This upright encloses and stiffens the lift that raises a plasma etch chamber's 105 kg lid by 300 mm, in a clean room; 360 are needed a year. Measured from its axis and the deck, it stands on a foot at 50 mm and ends under a cap at 1,165, each with a spigot 139.6 square, and two 25 mm steel guide rods draw the cap down; inside runs a carriage 136 square, reached by an arm that passes 78 in front of the axis and has two ribs 18 wide at x 8 and 51, 547 to 712 high when the lid is down. An M12 x 1 switch enters from behind at x -45, 555 high, and two cables climb the back at x 5 and 45; the raised lid, centred about 1 m up, brings 420 N m and, in an earthquake, 970 N sideways.

The brief asks for a stiff case that still lets an arm out through its front. In an earthquake the guide rods alone would sway by 970 x 950³ / (3 x 210,000 x 38,000) = 35 mm. A square tube of 6063-T6, 150 x 5, carries the bending instead, at about (970 + 420) N m / 120,000 mm³ = 12 N/mm².

Its inside, 140 wide, clears the carriage by 2 on each side, and its front stays 3 short of the arm. Two slots 21 wide are routed in the front wall, which leaves 1.5 beside each rib. They run from 517 to 1,042. The ribs travel from 547 to 1,012, so 30 stays free at each end, and the wall is whole where the spigots bear.

Twist is what keeps the slots this short. The lid's centre lies 420 N m / 1,030 N = 0.41 m beside the axis, so an earthquake from front to back twists the tube with 970 x 0.41 = 400 N m. That is a shear flow of 400,000 / (2 x 145²) = 9.5 N/mm, which has to cross the front by the bridges at the slots' ends. Slots from 67 to 1,140 would gather 10 kN over their 1,073 and leave bridges only 17 and 25 high. With 5 kN each, over the 64 that the two slots span, even the taller would bend to 5,000 x 32 / (5 x 25² / 6) = 310 N/mm², and 6063-T6 yields at about 170. Slots 525 long gather 5 kN, and the upper bridge, the smaller of the two at 123 high, bends to 2,500 x 32 / (5 x 123² / 6) = 6 N/mm².

The back has the switch's M12 x 1 thread and four pairs of 6 mm holes for cable ties. Further openings serve the actuator's lead, a lock pin, grease and a view inside.

The model, in build123d:

```python
"""Column."""

import math
from build123d import *

ADD, CUT = Mode.ADD, Mode.SUBTRACT
UP = (0, 0, 1)
BACK = (0, 1, 0)
RIGHT = (1, 0, 0)


def facing(out, *points):
    """Places on a face, with z along out; on a wall their y points up."""
    across = RIGHT if out[2] else Vector(UP).cross(Vector(out))
    return [Plane(point, across, out).location for point in points]


def spread(frames, places):
    return [frame * place for frame in frames for place in places]


def both(half, middle=0):
    return middle - half, middle + half


SHEET = 1.9
COLUMN_W = 150
COLUMN_WALL = 5
COLUMN_Z = (50, 1165)
COLUMN_SLOTS, SLOT_W, SLOT_Z = (8, 51), 21, (517, 1042)  # only as long as the arm's travel needs: the wall beyond their ends carries the lid's twist
CARRIAGE_Z = (547, 712)
LID_SWITCH, JACK_LEAD = facing(BACK, (-45, COLUMN_W / 2, CARRIAGE_Z[0] + 8)), facing(BACK, (0, COLUMN_W / 2, 95))
LOCK_PIN_HOLE, GREASE_HOLE, SIGHT_HOLE = facing(RIGHT, *[(COLUMN_W / 2, 12, z) for z in (779, 449, 294)])
COLUMN_SEAM, COLUMN_RIVETS = (494, 2.4, 0.5), facing(RIGHT, *[(COLUMN_W / 2, y, 61) for y in both(57)])  # the seam's height, width and depth
COLUMN_TIES = facing(BACK, *[(x, COLUMN_W / 2, z) for x in (5, 45) for z in (250, 760)])


def filleted(points, radii, closed):
    """A wire through the points, with each corner rounded by its radius."""
    points, stops = [Vector(p) for p in points], []
    for k, (p, r) in enumerate(zip(points, radii)):
        if not r or not closed and k in (0, len(points) - 1):
            stops.append([p])
            continue
        a, b = (points[k - 1] - p).normalized(), (points[(k + 1) % len(points)] - p).normalized()
        half = math.acos(a.dot(b)) / 2
        stops.append([p + a * (r / math.tan(half)), p + (a + b).normalized() * (r / math.sin(half) - r), p + b * (r / math.tan(half))])
    edges = []
    for k, stop in enumerate(stops):
        if len(stop) == 3:
            edges.append(Edge.make_three_point_arc(*stop))
        onward = stops[(k + 1) % len(stops)][0]
        if (closed or k + 1 < len(stops)) and (onward - stop[-1]).length > 1e-6:
            edges.append(Edge.make_line(stop[-1], onward))
    return Wire(edges)


def outline(*corners):
    """A sketch with corners (u, v) or (u, v, radius)."""
    if sum(a[0] * b[1] - a[1] * b[0] for a, b in zip(corners, corners[1:] + corners[:1])) < 0:
        corners = corners[::-1]
    return Face(filleted([c[:2] for c in corners], [c[2] if len(c) > 2 else 0 for c in corners], True))


def rect(us, vs, r=0):
    return outline((us[0], vs[0], r), (us[1], vs[0], r), (us[1], vs[1], r), (us[0], vs[1], r))


def square(side, r=0):
    return rect(both(side / 2), both(side / 2), r)


def disc(d, u=0, v=0):
    return Face(Wire.make_circle(d / 2, Plane((u, v, 0))))


def prism(axis, sketches, span, mode=ADD):
    """Extrudes over a span of the axis. Sketches are in (y, z) for x, (x, z) for y and (x, y) for z."""
    low, high = sorted(span)
    plane = {"x": Plane.YZ.offset(low), "y": Plane.XZ.offset(-high), "z": Plane.XY.offset(low)}[axis]
    faces = [plane * face for sketch in (sketches if isinstance(sketches, list) else [sketches]) for face in sketch.faces()]
    extrude(faces, amount=high - low, dir=plane.z_dir, mode=mode)


def block(xs, ys, zs, mode=ADD, r=0):
    prism("z", rect(xs, ys, r), zs, mode)


def drill(places, d, depth, start=0):
    """Holes under the places, from start to depth."""
    extrude([place * Pos(0, 0, -depth) * disc(d) for place in places], amount=depth - start, mode=CUT)


def pierce(places, sketches, depth=2 * SHEET):
    """Cut-outs in the sheet at the places."""
    extrude([place * Pos(0, 0, -depth) * face for place in places for sketch in sketches for face in sketch.faces()], amount=2 * depth, mode=CUT)


def tie_holes(places, across):
    """A cable tie goes through each pair."""
    return spread(places, [Pos(Vector(across) * side) for side in both(7)])


seam, wide, deep = COLUMN_SEAM
with BuildPart() as column:
    prism("z", square(COLUMN_W, 6) - square(COLUMN_W - 2 * COLUMN_WALL, 1), COLUMN_Z)
    prism("y", [rect(both(SLOT_W / 2, x), SLOT_Z, 7) for x in COLUMN_SLOTS], (-COLUMN_W / 2, 0), CUT)
    drill(LID_SWITCH, 12, COLUMN_WALL)
    drill(JACK_LEAD, 50, COLUMN_WALL)
    drill([LOCK_PIN_HOLE], 16, COLUMN_WALL)
    drill([GREASE_HOLE], 10, COLUMN_WALL)
    drill(COLUMN_RIVETS, 5, COLUMN_WALL)
    block(both(deep, COLUMN_W / 2), both(COLUMN_W), both(wide / 2, seam), CUT)
    pierce([SIGHT_HOLE], [rect(both(12), both(18), 4)], COLUMN_WALL)
    drill(tie_holes(COLUMN_TIES, RIGHT), 6, COLUMN_WALL)

result = column.part
```
